This slider part takes the contacts and the detent ball of a pull switch along with the rod. Datum: its front face, and the case floor below it.

- Rod: 5.4 mm shoulder against the front face, axis 7.5 mm above the floor. Its hexagonal end, 3.8 mm across flats, passes through this part and is rolled over to 5.2 mm diameter, by a punch from the rear along the axis.
- Insulating pad: 19.1 mm long, pushed both ways with about 0.3 mm of play, free to move up and down. Its underside is 11.2 to 11.8 mm above the floor, with legs 2.5 mm longer at its ends.
- Live metal above it, down to 12.8 mm; stay 0.8 mm away.
- Ball 6 mm, 9.6 mm behind the front face, its centre moving from 0.9 to 3.1 mm height. A 6 mm spring stands on it. Sideways force about 20 N.
- The floor is flat beyond 6 mm from the centre line; a trough lies between.
- It must not turn with the rod by more than a few degrees.
- Front stop: a steel ring, 5.5 to 9.2 mm diameter, 100 N.
- Rear wall of the case: 22.4 mm at the closest.

A U of 1 mm sheet does all of this in one progressive-die piece: two cross walls push the pad, and a floor guides the ball. I use DC01 steel, which draws well, and zinc plate it.

It is 21.7 mm long, so the walls stand 19.7 mm apart round the pad and 0.7 mm remains at the case's rear. The height of 11.5 mm, carried 0.45 mm off the floor, puts the wall tops at 11.95 mm. They overlap the pad's legs and stay 0.85 mm below the live metal.

A collar with a 6.3 mm bore is drawn 2.2 mm up from the floor. It spans 0.45 to 3.65 mm height, so the ball's centre never leaves it.

The front wall has a hexagonal hole for the rod. At 18 mm width, the bottom edges touch the case floor after about 3 degrees of turn. The rear wall is notched from the top, 6.6 mm wide and 7.7 mm deep, to let the punch through.

The part in CadQuery (millimetres):

```python
"""Carrier. x = 0 is its front face; z = 0 is its underside, 0.45 mm above the case floor."""

from math import sqrt
import cadquery as cq

STEP, PULLS = 9.4, 3  # pitch of the contacts and of the detents
D_X = 21.9
T, BEND_R, EDGE_R = 1, 0.8, 0.5  # steel sheet: thickness, inner bend radius, least corner radius
CASE_D = 16.5
AXIS_Z = -8
FRONT_WALL_X = 1.8
FLOOR_Z = T - CASE_D
RIM_H = 0.6
OVERTRAVEL = 0.5  # from the end detents to the stops
STROKE = PULLS * STEP
CARRIER_X = FRONT_WALL_X + T + RIM_H + OVERTRAVEL + STROKE  # its front face
CARRIER_L, CARRIER_W, CARRIER_H, CARRIER_Z = 21.7, 18, 11.5, FLOOR_Z + 0.45
CUTOUT_W, CUTOUT_H, CUTOUT_R = 6.6, 7.7, 3  # lets the rod's setting punch through the rear wall
GUIDE_D, GUIDE_H = 6.3, 2.2  # drawn collar round the ball and the spring's foot
TENON_AF = 3.8
LEAD = 12.6  # from the centre contact forward to the domes on the strips
SPRING_X = D_X + STROKE - 2 * LEAD / 3


def trough(u0, u1, bottom, top, r):
    """A block across the carrier's width, with its two lower edges rounded."""
    return (
        cq.Workplane("XY", origin=((u0 + u1) / 2, 0, bottom))
        .box(u1 - u0, CARRIER_W, top - bottom, centered=(True, True, False))
        .edges("|Y and <Z")
        .fillet(r)
    )


guide = (SPRING_X - CARRIER_X, 0)

cutout = (
    cq.Workplane("YZ", origin=(CARRIER_L, 0, CARRIER_H))
    .rect(CUTOUT_W, 2 * CUTOUT_H)
    .extrude(-T)
    .edges("|X")
    .fillet(CUTOUT_R)
)
tenon_hole = (
    cq.Workplane("YZ", origin=(0, 0, AXIS_Z - CARRIER_Z))
    .polygon(6, 2 * TENON_AF / sqrt(3))
    .extrude(T)
    .edges("|X")
    .fillet(EDGE_R)
)
collar = cq.Workplane("XY").center(*guide).circle(GUIDE_D / 2 + T / 2).extrude(T + GUIDE_H)
bore = cq.Workplane("XY").center(*guide).circle(GUIDE_D / 2).extrude(T + GUIDE_H)

carrier = (
    trough(0, CARRIER_L, 0, CARRIER_H, BEND_R + T)
    .cut(trough(T, CARRIER_L - T, T, CARRIER_H, BEND_R))
    .cut(cutout)
    .edges("|X and >Z")
    .fillet(EDGE_R)
    .cut(tenon_hole)
    .union(collar)
    .cut(bore)
)

result = carrier
```
